Between two planetary stages, this shaft takes 239 N·m from a carrier, 478 N·m when starting, and drives three planets. Measured from the outer face of its 17 × 35 × 10 mm ball bearing, the planets lie at 27 to 67 mm; they have 45 teeth of module 2, profile shift −0.4, at 63 mm centres. The driving carrier lies at 91 to 105 mm, with a recess 4.5 mm deep in its far face, and must be fixed along the shaft yet removable. The planets' own carrier holds the bearing and reaches to 26 mm, with a 30 mm bore past the bearing; its cheek, at 68 to 78 mm, has a 50 mm bore. A cover leaves 5 mm free beyond the bearing, in a 30 mm pocket. The shaft turns at up to 200 rpm in oil, and 200 are made a year.

Eighteen teeth of module 2 fit the 63 mm centres with the 45-tooth planets; a profile shift of +0.4 matches theirs. The same teeth run on past the planets and, cropped from 41.6 to 38 mm, become the spline for the carrier. One hobbing pass cuts both, and the step between the two diameters is the carrier's shoulder.

At the tooth roots, 32.6 mm across, 478 N·m gives about 70 MPa in torsion. The material is 16MnCr5, case-hardened for the tooth flanks.

The spline ends 0.2 mm short of the carrier's recess, so a washer and one screw in the M5 end thread clamp the carrier and not the shaft. The other end has a ground 17 mm seat with a circlip groove, and projects 3 mm past the bearing.

The part in CadQuery (millimetres):

```python
"""Second sun. Its teeth run on, cropped, as the spline that carries the first carrier.

The outer face of its ball bearing lies at z = -81, and z runs from there toward the first carrier.
"""

import math
import cadquery as cq


def polar(radius, angle):
    return radius * math.cos(math.radians(angle)), radius * math.sin(math.radians(angle))


PITCH = {3: 0.5, 4: 0.7, 5: 0.8, 6: 1, 8: 1.25, 10: 1.5, 12: 1.75}
TAP_DRILL = {3: 2.5, 4: 3.3, 5: 4.2, 6: 5, 8: 6.8, 10: 8.5, 12: 10.2}
RUN_OUT = 2.5  # pitches of drilled hole under a blind thread
SEAT = 0.01
PRESSURE_ANGLE = 20
MODULE = 2
SHIFT = 0.4
BACKLASH = 0.08
SUN2_TEETH = 18
SUN2_TIP = MODULE * (SUN2_TEETH + 2 + 2 * SHIFT)
CARRIER1_T = 14
CARRIER1_FACE = 24
CARRIER1_RECESS = 4.5
CARRIER2_T = 26
CARRIER2_FACE = -55
CARRIER2_BACK = CARRIER2_FACE - CARRIER2_T
PILOT_BEARING = (17, 35, 10)
SPLINE_D = 38
SPLINE_FROM = CARRIER1_FACE - CARRIER1_T
SPLINE_TO = CARRIER1_FACE - CARRIER1_RECESS
SUN2_FROM = CARRIER2_FACE + 0.5
SUN2_END, SUN2_THREAD = SPLINE_TO - 0.2, 14  # it ends short, so that the washer clamps the first carrier
SUN2_SECTION = [(0, CARRIER2_BACK - 3), (17, CARRIER2_BACK - 3, 0.5), (17, CARRIER2_BACK - 1.1), (16.2, CARRIER2_BACK - 1.1), (16.2, CARRIER2_BACK), (17 + SEAT, CARRIER2_BACK),
                (17 + SEAT, CARRIER2_BACK + PILOT_BEARING[2]), (22, CARRIER2_BACK + PILOT_BEARING[2]), (22, SUN2_FROM), (SUN2_TIP, SUN2_FROM), (SUN2_TIP, SPLINE_FROM), (SPLINE_D, SPLINE_FROM),
                (SPLINE_D, SUN2_END, 0.8), (0, SUN2_END)]


def chamfered(section):
    """The (radius, z) points of a half section, whose corners are (diameter, z) or (diameter, z, chamfer)."""
    corners, points = [cq.Vector(c[0] / 2, c[1]) for c in section], []
    for k, corner in enumerate(corners):
        if len(section[k]) == 2:
            points.append(corner)
        else:
            points += [corner + (other - corner).normalized() * section[k][2] for other in (corners[k - 1], corners[(k + 1) % len(corners)])]
    return [(p.x, p.y) for p in points]


def flank(module, teeth, shift, backlash, radius, pressure):
    """Half the angle that an involute tooth spans at that radius."""
    alpha = math.radians(pressure)
    roll = math.acos(min(module * teeth / 2 * math.cos(alpha) / radius, 1))
    return math.degrees((math.pi / 2 + 2 * shift * math.tan(alpha) - backlash / module) / teeth + math.tan(alpha) - alpha - math.tan(roll) + roll)


def gear(module, teeth, shift, backlash, tip, z, pressure=PRESSURE_ANGLE):
    """The outline of an involute gear with a tooth on +X."""
    root = module * (teeth / 2 + shift - 1.25)
    tip = tip / 2
    foot = max(root, module * teeth / 2 * math.cos(math.radians(pressure)))
    radii = [foot + (tip - foot) * k for k in (0, 0.12, 0.33, 0.65, 1)]
    side = [(r, flank(module, teeth, shift, backlash, r, pressure)) for r in radii]
    step = 360 / teeth
    outline = cq.Workplane("XY", origin=(0, 0, z)).moveTo(*polar(root, -side[0][1]))
    for k in range(teeth):
        middle = k * step
        up = [polar(r, middle - a) for r, a in side]
        down = [polar(r, middle + a) for r, a in reversed(side)]
        if foot > root:
            outline = outline.lineTo(*up[0])
        outline = (
            outline.threePointArc(up[1], up[2])
            .threePointArc(up[3], up[4])
            .threePointArc(polar(tip, middle), down[0])
            .threePointArc(down[1], down[2])
            .threePointArc(down[3], down[4])
        )
        if foot > root:
            outline = outline.lineTo(*polar(root, middle + side[0][1]))
        outline = outline.threePointArc(polar(root, middle + step / 2), polar(root, middle + step - side[0][1]))
    return outline.close()


def tooth_gaps(module, teeth, shift, backlash, z, length):
    """What the hob takes from a blank."""
    tip = module * (teeth + 2 + 2 * shift)
    rim = cq.Workplane("XY", origin=(0, 0, z)).circle(tip / 2 + 1).extrude(length)
    return rim.cut(gear(module, teeth, shift, backlash, tip + 0.2, z).extrude(length))


def tap(body, size, depth):
    """A blind thread in the top face, with its run-out."""
    top = body.faces(">Z").workplane(origin=(0, 0, 0))
    return top.cboreHole(TAP_DRILL[size], size, depth, depth + RUN_OUT * PITCH[size])


sun = (
    cq.Workplane("XZ")
    .polyline(chamfered(SUN2_SECTION))
    .close()
    .revolve(360, (0, 0, 0), (0, 1, 0))
    .cut(tooth_gaps(MODULE, SUN2_TEETH, SHIFT, BACKLASH, SUN2_FROM, SPLINE_TO - SUN2_FROM))
)
sun = tap(sun, 5, SUN2_THREAD)

result = sun
```
